Technicians identify a server fan module from above by a label on its cap.

- Printed area wanted by the customer: at least 35 x 9 mm.
- It goes on a flat strip of moulded PC-ABS, 45 x 11.9 mm, between the cap's rounded edge and the finger pockets. It must not hang over either.
- Fingertips brush past it whenever the module is changed.
- Air at up to 40 °C, dry, for five years.
- It is stuck on by hand as the last step, before the final test.
- 200,000 a year, printed to the customer's own data.

Paper would scuff under fingertips, so the label is self-adhesive PET film, 0.1 mm thick. It is thin enough that a finger doesn't catch its edge.

At 39 x 10.5 mm it gives the 35 x 9 mm print a margin of 2 mm at the ends and 0.75 mm above and below. On the 45 x 11.9 mm strip that leaves 3 mm at each end, and 1.4 mm in all across the strip, for placing by hand.

The corners are rounded to 0.5 mm, because sharp corners lift first. The outline is otherwise plain, so a simple steel-rule die cuts it from the roll.

CAD program (OpenSCAD, mm):

```openscad
// Cap label.

$fn = 96;

EDGE = 0.5;
LABEL_L = 39;
LABEL_W = 10.5;
LABEL_T = 0.1;

linear_extrude(height = LABEL_T)
    offset(r = EDGE)
        square([LABEL_L - 2 * EDGE, LABEL_W - 2 * EDGE], center = true);
```
